A cross rail closes the front of a bedside table under its drawer. The drawer slides on it, and it also ends the drawer's travel.

Datum: the rail's front edge for x, rearwards, and the dowel axes for height.

1. Side panels 364 mm apart; from each, 6 mm dowels project 18 mm at x 10 and 35.
2. Glide tapes for the drawer lie on top, 7.5 mm above the dowel level. The drawer front hangs 1 mm above that surface.
3. A stop block, 80 mm wide and central, strikes the rear face at x 45. The block's underside is 1.25 mm below the dowel level.
4. The open drawer presses 43 N on the front edge, shared between the two ends. The block strikes with 150 N.
5. The front edge is on view.

Quantity: 2,000 a year.

The stop sets the worst load: 150 N at mid-span, pushing forwards. A rail 45 mm deep and 15 thick has a section of 5,060 mm³ in that direction, so 150 x 364 / 4 bends it to only 2.7 MPa. Beech carries that easily and gives the tape a hard base.

The grain runs along the length, so the 364 mm between the sides hardly changes. The piece is a plain strip, sawn from planed stock and bored in a jig.

Two dowels at each end, 25 mm apart, stop the rail from turning when the open drawer bears on its front edge. The holes are 19 mm deep for 18 mm of dowel, so the shoulders close before the dowels bottom. The front edge shows and is lacquered.

The part in CadQuery (millimetres):

```python
"""Front rail. Its underside is z = 0, so the dowel axes lie at z = 7.5."""

import cadquery as cq

WIDTH = 430
BOARD = 15  # veneered plywood, calibrated to 0.2, and the beech rails
LEG_T = 18
RAIL_W = 45
DOWEL_D = 6
DOWEL_BORE = 19
RAIL_MARGIN = 10
INSIDE = WIDTH - 2 * (LEG_T + BOARD)
RAIL_DOWELS = (RAIL_MARGIN, RAIL_W - RAIL_MARGIN)
depth = RAIL_W
dowels = RAIL_DOWELS

member = cq.Workplane("XY").box(depth, INSIDE, BOARD, centered=(False, True, False))

bores = (
    cq.Workplane("XZ", origin=(0, -INSIDE / 2, 0))
    .pushPoints([(x, BOARD / 2) for x in dowels])
    .circle(DOWEL_D / 2)
    .extrude(-DOWEL_BORE)
)

result = member.cut(bores).cut(bores.mirror("XZ"))
```
